The hollow back of a toy's trigger needs closing, and the same piece has to stop a wire hook from climbing out of its hole when a child pulls with up to 100 N. The trigger is ABS, 18.1 mm deep and 53.7 mm high, with three finger hollows in its front edge and a pocket inside 1.6 mm walls; its open rim lies 4.2 mm behind the middle plane. The wire is 1.8 mm thick and runs forward from the hook, which lies 7.3 mm from the edge nearest the palm and 19.5 mm above the lower edge, with its rear surface 2.7 mm behind the middle plane. It leaves through a slot about 2.1 mm wide and open to the rim, which runs from the hook through the boss round it and the trigger's front wall. That boss and the ribs in the pocket end at least 1.2 mm inside the rim. Fingers touch the outside edges, the joint is never opened again, and 100,000 are made a year.

The cover is moulded in ABS like the trigger it closes, so one solvent cement softens both faces and the joint needs no screws or clips. It is a 1.6 mm plate with the trigger's own outline, and its outer edge is rounded to 1.3 mm for the fingers.

A plug 0.8 mm high enters the pocket with 0.1 mm of clearance all round. It places the cover while the cement sets, and its sides taper so that it drops in easily.

The wire's rear surface lies 1.5 mm inside the rim. A keeper rib 1.8 mm wide and 1.3 mm high stands on the plate along the wire, from the hook toward the front edge. That leaves 0.2 mm: the wire is not pinched, but the hook cannot rise far enough to leave its hole.

The model, in build123d:

```python
"""Trigger cover. Closes the trigger's back; its rib keeps the rod's hook in the hole.

x runs forward and is 42.7 at the trigger's edge nearest the palm; y runs up and is -34.7 at its lower edge;
z is 0 in its middle plane, and the cover's outside faces -z.
"""

from functools import cache
from build123d import *

WALL = 1.6
DRAFT = 1.0
NOTCH_DRAFT = 3.0
PLAY = 0.25  # from the keeper rib's front end to the outline
WINDOW_TOP = 19.5
WINDOW_BOTTOM = -35.2
TRIGGER_REAR, TRIGGER_HALF, TRIGGER_EDGE_R, TRIGGER_HORN = 42.7, 5.8, 1.3, 60.8
TRIGGER_GAP = 0.5  # from the trigger's upper and lower ends to the opening in the handle where it slides
TRIGGER_TOP, TRIGGER_BOTTOM = WINDOW_TOP - TRIGGER_GAP, WINDOW_BOTTOM + TRIGGER_GAP
TRIGGER_SCALLOPS = [(53.9, -30.4, 6), (53.9, -23.0, 5), (58.8, -15.4, 4), (53.2, -6.3, 7), (58.2, 1.8, 3), (52.4, 8.2, 5), (53.0, 15.8, 5)]
HORN_HEIGHT, HORN_R = 3.0, 1.6
TRIGGER_SEAM, TRIGGER_PLUG = WALL - TRIGGER_HALF, 0.8
ROD_D = 1.8
ROD_LEVEL = -1.8
TRIGGER_ROD_Y, TRIGGER_ROD_X = -15.2, (50.0, 149.0)
SOCKET_PLAY = 0.1
END_PLAY = 0.2


def outline(corners):
    """A face through corners (x, y) or (x, y, radius), listed anticlockwise."""
    with BuildSketch() as sketch:
        Polygon(*[c[:2] for c in corners], align=None)
        for x, y, radius in (c for c in corners if len(c) > 2 and c[2]):
            fillet(sketch.vertices().sort_by_distance((x, y, 0))[0], radius)
    return sketch.face()


def rectangle(x0, x1, y0, y1, radius=0):
    return outline([(x0, y0, radius), (x1, y0, radius), (x1, y1, radius), (x0, y1, radius)])


def strip(x0, x1, y, width, radius=0):
    return rectangle(x0, x1, y - width / 2, y + width / 2, radius)


def inset(face, amount):
    with BuildSketch() as sketch:
        add(face)
        offset(amount=-amount, kind=Kind.INTERSECTION)
    return sketch.face()


def prism(face, start, end, angle=DRAFT, edge=0):
    """The face at level start, drawn to level end with draft (outward if negative), its far edge rounded."""
    way = (0, 0, 1 if end > start else -1)
    with BuildPart() as solid:
        extrude(face.moved(Pos(Z=start)), amount=abs(end - start), dir=way)
        if angle:
            draft(solid.faces().filter_by(Axis.Z, reverse=True), Plane((0, 0, start), z_dir=way), angle)
        if edge:
            fillet(solid.faces().filter_by(Axis.Z).sort_by(Axis((0, 0, 0), way))[-1].edges(), edge)
    return solid.part


@cache
def trigger_plan():
    return outline([
        (TRIGGER_REAR, TRIGGER_BOTTOM, 2), (TRIGGER_HORN, TRIGGER_BOTTOM), (TRIGGER_HORN, TRIGGER_BOTTOM + HORN_HEIGHT, HORN_R),
        *TRIGGER_SCALLOPS, (TRIGGER_HORN, TRIGGER_TOP - HORN_HEIGHT, HORN_R), (TRIGGER_HORN, TRIGGER_TOP), (TRIGGER_REAR, TRIGGER_TOP, 2)])


def trigger_core(wall):
    """The pocket that cores the trigger out from the back."""
    (low_x, low_y, _), (high_x, high_y, _), horn = TRIGGER_SCALLOPS[0], TRIGGER_SCALLOPS[-1], TRIGGER_HORN - 2.2
    return inset(outline([(TRIGGER_REAR, TRIGGER_BOTTOM, 2.2), (horn, TRIGGER_BOTTOM, 2.2), (low_x, low_y + 2.4, 3), *TRIGGER_SCALLOPS[1:-1],
                          (high_x - 0.2, high_y - 2.6, 3), (horn, TRIGGER_TOP, 2.2), (TRIGGER_REAR, TRIGGER_TOP, 2.2)]), wall)


with BuildPart() as cover:
    add(prism(trigger_plan(), 0, -TRIGGER_HALF, edge=TRIGGER_EDGE_R))
    split(bisect_by=Plane.XY.offset(TRIGGER_SEAM), keep=Keep.BOTTOM)
    add(prism(trigger_core(WALL + SOCKET_PLAY), TRIGGER_SEAM, TRIGGER_SEAM + TRIGGER_PLUG, NOTCH_DRAFT))
    with BuildSketch() as keeper:
        add(strip(TRIGGER_ROD_X[0], TRIGGER_HORN, TRIGGER_ROD_Y, ROD_D))
        add(inset(trigger_plan(), PLAY), mode=Mode.INTERSECT)
    add(prism(keeper.face(), TRIGGER_SEAM, ROD_LEVEL - ROD_D / 2 - END_PLAY, 0))

result = cover.part
```
